An operator in gloves turns this control to jog a scanner's detectors, feeling only the light clicks of a rotary encoder. The encoder's 10 mm shaft, with a flat 1 mm deep, ends 28 mm outside the cover's wall; its threaded bush and a 19 mm nut stand up to 7 mm proud of that wall. Two such controls sit side by side, 277 mm apart, are wiped with disinfectant, and must come off from outside so that the encoder can be changed; make 60 a year.

Gloved fingers want something large with a clear direction, so the control is a 180 mm disc with a raised bar across it. The bar swells to about 33 mm wide and 23 mm over the disc in the middle, where the hand closes on it, and falls away toward the rim.

These flowing shapes, 60 a year, suit sintered PA12, painted so that it wipes clean. The disc is dished behind and about 5 mm thick: that saves powder and clears the bush by 3 mm, while the rim runs 2 mm off the wall.

The bore is 18 mm deep, with a flat that carries the turning. A set screw holds the knob on the shaft. It runs in a brass M4 insert melted into the bar's flank, because nylon threads would wear each time the knob comes off.

The model, in CadQuery:

```python
"""Knob. A dished disc with a raised border and a grip bar that swells in the middle; z = 0 is its back edge."""

import math

import cadquery as cq

KNOB_D = 180
FLAT = 1  # depth of the flat on the encoder's shaft

CLEARANCE = {3: 3.4, 4: 4.5, 4.2: 4.5, 5: 5.5, 5.5: 6.1, 6: 6.6, 8: 9}

KNOB_SHAFT = 10
KNOB_BORE_END = 26
KNOB_SCREW_Z = 18
INSERT, INSERT_PLACE = (5, 6), (0, -12, KNOB_SCREW_Z)

r = KNOB_D / 2
disc = (
    cq.Workplane("XZ")
    .moveTo(0, 8)
    .lineTo(r - 6, 5)
    .lineTo(r - 5, 0)
    .lineTo(r, 0)
    .lineTo(r, 7)
    .spline([(r - 4, 12), (r - 10, 13), (r - 15, 10)], includeCurrent=True)
    .spline([(r / 2, 12), (0, 13)], tangents=[(-1, 0.07), (-1, 0)], includeCurrent=True)
    .close()
    .revolve(360, (0, 0, 0), (0, 1, 0))
)

sections = []
for x, half, high in ((-72, 5, 6), (-50, 9, 14), (-24, 11, 20), (0, 15, 27), (24, 15, 27), (50, 11, 18), (72, 5, 6)):
    section = (
        cq.Workplane("YZ", origin=(x, 0, 0))
        .moveTo(-half, 9)
        .spline(
            [(-0.75 * half, 9 + 0.75 * high), (0, 9 + high), (0.75 * half, 9 + 0.75 * high), (half, 9)],
            includeCurrent=True,
        )
        .close()
    )
    sections.append(section.val())
grip = cq.Workplane(obj=cq.Solid.makeLoft(sections))

# takes the encoder's flatted shaft
bore_r = KNOB_SHAFT / 2 + 0.15
flat_y = FLAT - KNOB_SHAFT / 2 - 0.15
flat_x = math.sqrt(bore_r**2 - flat_y**2)
shaft = (
    cq.Workplane("XY")
    .moveTo(-flat_x, flat_y)
    .threePointArc((0, bore_r), (flat_x, flat_y))
    .close()
    .extrude(KNOB_BORE_END)
)

pocket_d, pocket_depth = INSERT
pocket = (
    cq.Workplane("XZ", origin=INSERT_PLACE)
    .workplane(offset=-pocket_depth)
    .circle(pocket_d / 2)
    .extrude(pocket_depth + 10)
)
screw = cq.Workplane("XZ", origin=INSERT_PLACE).circle(CLEARANCE[4] / 2).extrude(-2 * pocket_depth)

result = disc.union(grip).cut(shaft).cut(pocket).cut(screw)
```
